Design the left side arm of a hinged front section that carries a drive wheel of a shelf-lifting robot; 1,000 are needed a year. Positions are forward of the wheel's axle and above the floor. At (0, 100) a hub reducer bolts to the outer face: 126 mm flange, 100 mm spigot 15.5 mm long, six M6 on a 114 mm circle. The motor behind must seat on the spigot alone. At (260, 90) the arm swings 2° each way on a 20 mm pin in a 23 mm bush, 15 mm long. A 40 × 60 mm cross tube, 60 upright, is welded to the inner face at (334, 83). A spring presses down with up to 2.4 kN at 88 mm behind the axle, on a 30 mm long pad whose underside is 62 mm up. Rubber stops 45 mm up, at 105 and 335 mm ahead, end the swing. The wheel pushes up with at most 3.9 kN.

One flat piece can hold reducer, hinge, tube and spring, so I cut it by laser from 15 mm S355, as thick as the hinge bush is long. Welding the tube pulls it, so the reducer's seat is faced by 1 mm and the 100 and 23 mm bores are cut afterwards. The seat is then 14 mm thick and the spigot stands 1.5 mm proud for the motor.

The lower edge lies about 50 mm up over the rear stop and 48 mm over the front one, which brings it onto them at 2°. The tail is 16 mm deep under the spring. At its root, 19 mm from the spring's middle, 2.4 kN gives 46 N m on 640 mm³, or 71 MPa. From there it deepens into the round boss. A 20 mm hole vents the closed tube.

The model, in build123d:

```python
"""Left rocker arm: the right one, mirrored, so forward is -x. y is up from the floor, and z = 0 is the inner face."""

from math import cos, radians, sin, tan
from build123d import *

CLEARANCE = 25
WHEEL_R = 100
THIN = 4
MEDIUM = 8
LINK_T = 15
FLOOR = CLEARANCE + THIN
HINGE, ROCK = (260, 90), 2  # the hinge, forward of the axle and above the floor; degrees each way
ARM_END, ARM_TOP, ARM_WAIST, ARM_BOSS, ARM_FACING, TAIL_Z = 362, 118, 108, 63, 1, (46, 62)
ROCKER_TUBE, ROCKER_TUBE_AT = (40, 60, 5), (334, 83)  # width, height, wall
BUFFER_X = (105, 335)
BUFFER_H = 8
SPRING_X = -88
SEAT_PAD = (30, 25)
PILOT_D = 100
HUB_BOLT_R = 57
BUSH_D = 23
UP = (Align.CENTER, Align.CENTER, Align.MIN)
SIDES = (1, -1)


def polar(r, angle, centre=(0, 0)):
    return centre[0] + r * cos(radians(angle)), centre[1] + r * sin(radians(angle))


def slope(angle):
    return tan(radians(angle))


def circle_of(r, count, start=0, centre=(0, 0)):
    return [polar(r, start + 360 * k / count, centre) for k in range(count)]


def outline(points, radius=0):
    """A polygon with round corners, as a sketch."""
    area = sum(a[0] * b[1] - a[1] * b[0] for a, b in zip(points, points[1:] + points[:1]))
    with BuildSketch() as s:
        Polygon(*(points if area > 0 else points[::-1]), align=None)
        if radius:
            fillet(s.vertices(), radius)
    return s.sketch


def holes(points, d, top=150, depth=300):
    """Holes along z in the part that is being built, through unless top and depth are given."""
    with Locations(*[(x, y, top - depth / 2) for x, y in points]):
        Cylinder(d / 2, depth, mode=Mode.SUBTRACT)


def disc(d, low, high, at=(0, 0), mode=Mode.ADD):
    with Locations((*at, low)):
        Cylinder(d / 2, high - low, align=UP, mode=mode)


AXLE = (0, WHEEL_R)
TUBE_BACK, TUBE_FRONT = (ROCKER_TUBE_AT[0] - s * ROCKER_TUBE[0] / 2 for s in SIDES)
ARM_M6 = circle_of(HUB_BOLT_R, 6, 0, AXLE)


def make_right_rocker_arm():
    """Drive bracket and side of the hinged front section in one, with a tail for the spring; the small hole vents the tube."""
    rear, front = (FLOOR + MEDIUM + BUFFER_H + abs(x - HINGE[0]) * slope(ROCK) for x in BUFFER_X)
    (low, high), (tip, root) = TAIL_Z, (SPRING_X - s * (SEAT_PAD[0] / 2 + 4) for s in SIDES)
    with BuildPart() as p:
        with BuildSketch():
            add(outline([(0, rear), (TUBE_BACK - 20, rear), (TUBE_BACK, front), (ARM_END, front), (ARM_END, ARM_TOP), (HINGE[0], ARM_TOP),
                         (HINGE[0] - 50, ARM_WAIST), (2 * ARM_BOSS, ARM_WAIST), polar(ARM_BOSS - 1, 60, AXLE)], 6))
            add(outline([(tip, low), (0, low), AXLE, (-ARM_BOSS / 2, WHEEL_R), (root, high), (tip, high)], 3))
            with Locations(AXLE):
                Circle(ARM_BOSS)
        extrude(amount=LINK_T)
        disc(2 * ARM_BOSS + 2, LINK_T - ARM_FACING, LINK_T, AXLE, Mode.SUBTRACT)
        for points, d in (([AXLE], PILOT_D), ([HINGE], BUSH_D), ([ROCKER_TUBE_AT], 20), (ARM_M6, 6)):
            holes(points, d)
    return p.part


with BuildPart() as p:
    add(make_right_rocker_arm())
    mirror(about=Plane.YZ, mode=Mode.REPLACE)

result = p.part
```
